- Carries water and dirt from a pulsing rubber valve toward the hose of a pool cleaner.
- Heights are from the stop in the valve's outlet collar.
- Lower end: the soft collar has a 28 mm bore, 17 deep, with a small groove inside at 2 to 5. A ring squeezes it from 5 to 14.
- Upper end: six ribs, each 1.5 wide, with seats at 215 that reach in to radius 13. They guide a diameter of 29.4.
- About 0.5 of end float is wanted.
- The pipe lies in a larger one, 37 bore narrowing to 34. The space between must stay open, as it carries suction to the valve.
- Each closing of the valve puts 0.4 bar across it, about 20 N toward the seats, several times a second.
- Gravel of 8 mm passes through. The owner takes it out by hand with the valve.
- Chlorinated water, no sun. 30,000 a year.

Out of the sun, ABS is enough. The pipe is 29 outside, which swells the soft collar by 0.5 all round and leaves 0.2 to the guide ribs. More than 2 mm stays open round it for the suction.

Its length of 214.5 leaves the 0.5 float. The upper end then lands on the six seats: 20 N over about 9 mm² is 2.2 MPa.

A barb 0.6 high, 2 to 5 from the lower end, sits in the collar's groove just below the squeezing ring, so the pulses can't work the pipe out. Both ends are chamfered.

At this volume it is injection moulded; an extruded tube would need the barb cut or added. Two cores meet halfway, so the bore is 24 in the middle and widens to 26 at the ends. The wall goes from 2.5 to 1.5.

CAD program (build123d, mm):

```python
"""Inner pipe. Its bore widens from the middle to both ends, for the two cores."""

from math import radians, tan
from build123d import *

DRAFT = 1
LEAD = 0.5
PIPE_STOP = 113
DIAPHRAGM_U = 48
INNER_D, INNER_BORE, INNER_END, CORE_DRAFT = 29, 25, 376, 0.55
END_FLOAT = 0.5  # suction draws the inner pipe this far onto its seat, which then takes the shut valve's 20 N
BARB_AT, BARB_W, BARB_H = 2, 3, 0.6
INNER_U = DIAPHRAGM_U + PIPE_STOP
INNER_LENGTH = INNER_END - END_FLOAT - INNER_U


def lean(depth, angle=DRAFT):
    return depth * tan(radians(angle))


def outline(points, plane=Plane.XY):
    """A polygon that faces along the plane's normal."""
    twice_area = sum(x0 * y1 - x1 * y0 for (x0, y0), (x1, y1) in zip(points, [*points[1:], points[0]]))
    with BuildSketch(plane) as sketch:
        with BuildLine():
            Polyline(*(points if twice_area > 0 else points[::-1]), close=True)
        make_face()
    return sketch.sketch


def half_section(points, start=0):
    """The section of a round piece, from radii and heights; start is the height of its own origin."""
    return outline([(r, z - start) for r, z in points], Plane.XZ)


r, bore, draft = INNER_D / 2, INNER_BORE / 2, lean(INNER_LENGTH / 4, CORE_DRAFT)
barb = [(r, BARB_AT), (r + BARB_H, BARB_AT + BARB_W - 0.8), (r + BARB_H, BARB_AT + BARB_W), (r, BARB_AT + BARB_W)]
outside = [(r - LEAD, 0), (r, 1), *barb, (r, INNER_LENGTH - 1), (r - LEAD, INNER_LENGTH)]
inside = [(bore + draft, INNER_LENGTH), (bore - draft, INNER_LENGTH / 2), (bore + draft, 0)]
with BuildPart() as pipe:
    revolve(half_section([*outside, *inside]), Axis.Z)

result = pipe.part
```
